- This piece carries a micro servo above the base of a small treat feeder and sets its height and angle.
- Datum: centre of the socket floor in the base; z up, −x toward the base's centre.
- Socket: 5.3 mm (x) × 12.1 mm (y), 20 mm deep.
- Servo: case 11.8 mm wide, its flat lower end at z = 91.7. It reaches from the tab's rear plane at x = −10.5 to x = +6.5.
- Lower tab: in front of that plane, 2.6 mm thick, with a 2 mm hole at z = 88.9 and a 1.2 mm slot from the hole down to the tab's end, 2.2 mm below the hole's centre.
- A tape band goes round the servo and the top of this piece.
- Loads: 22 g hung 33 mm in front of the tab plane; 10 N sideways at z = 92.
- Dry room. Quantity: one a year.

The push decides how this piece is made. At the socket's mouth it bends a 5 × 11.8 mm section with 10 N × 72 mm, which gives 15 MPa. Printed upright, it would rely on the bond between layers there. So it is printed solid in PLA, lying on its back, with the layers along its length.

The head widens to a seat 13 mm long, from the post's back face to the tab plane. It is 8.6 mm high, so the tab rests fully against its front. A 1.7 mm peg with a 0.9 mm key fits the hole and slot with 0.3 mm play and stops the servo shifting or turning. The peg is 2.4 mm long and ends inside the tab.

The seat's lower edges have 2 mm rounds, so the tape bends without a sharp corner. A 0.8 mm chamfer leads the foot into its socket.

The part in OpenSCAD (millimetres):

```openscad
// Post. The post with the servo's seat as its head, and the keyed peg that places the servo; its origin is the middle of its foot.

$fn = 96;

AXIS_Z = 112;
BASE_H = 24;
POST_LEAD_IN = 0.8;
POST_T = 5;
POST_W = 11.8;
SEAT_L = 13;
SEAT_H = 8.6;
SEAT_R = 2;
SOCKET_DEPTH = 20;  // the post is glued into the base at its full section
PUSH_PLAY = 0.3;
PEG_L = 2.4;  // the seat's peg ends inside the servo's lower tab
PEG_LEAD_IN = 0.3;
CASE_L = 22.2;
CASE_W = 11.8;
CASE_MID = (CASE_L - CASE_W) / 2;
TAB_SPAN = 32.2;
TAB_HOLES = 27.8;
TAB_HOLE_D = 2;
TAB_SLOT = 1.2;
POST_FOOT = BASE_H - SOCKET_DEPTH;
SEAT_TOP = AXIS_Z - CASE_L + CASE_W / 2;
PEG_Z = AXIS_Z - CASE_MID - TAB_HOLES / 2;

height = SEAT_TOP - POST_FOOT;
eps = 0.01;

module seat() {
    translate([POST_T / 2 - SEAT_L, 0, height - SEAT_H])
        rotate([90, 0, 90])
            linear_extrude(SEAT_L)
                hull() {
                    for (side = [-1, 1])
                        translate([side * (POST_W / 2 - SEAT_R), SEAT_R])
                            circle(SEAT_R);
                    translate([-POST_W / 2, SEAT_R])
                        square([POST_W, SEAT_H - SEAT_R]);
                }
}

module column() {
    hull() {
        translate([-POST_T / 2, -POST_W / 2, POST_LEAD_IN])
            cube([POST_T, POST_W, height - POST_LEAD_IN]);
        translate([-POST_T / 2 + POST_LEAD_IN, -POST_W / 2 + POST_LEAD_IN, 0])
            cube([POST_T - 2 * POST_LEAD_IN, POST_W - 2 * POST_LEAD_IN, height]);
    }
}

// fits the SG90 tab's 2 mm hole and its slot
module peg() {
    r = (TAB_HOLE_D - PUSH_PLAY) / 2;
    key_w = TAB_SLOT - PUSH_PLAY;
    key_h = (TAB_SPAN - TAB_HOLES) / 2 - PUSH_PLAY;

    translate([0, 0, -eps])
        cylinder(r = r, h = PEG_L - PEG_LEAD_IN + eps);
    translate([0, 0, PEG_L - PEG_LEAD_IN])
        cylinder(r1 = r, r2 = r - PEG_LEAD_IN, h = PEG_LEAD_IN);
    hull() {
        translate([-key_w / 2, -key_h, -eps])
            cube([key_w, key_h, PEG_L - PEG_LEAD_IN + eps]);
        translate([-key_w / 2 + PEG_LEAD_IN, -key_h + PEG_LEAD_IN, -eps])
            cube([key_w - 2 * PEG_LEAD_IN, key_h - PEG_LEAD_IN, PEG_L + eps]);
    }
}

union() {
    seat();
    column();
    translate([POST_T / 2 - SEAT_L, 0, PEG_Z - POST_FOOT])
        rotate([90, 0, -90])
            peg();
}
```
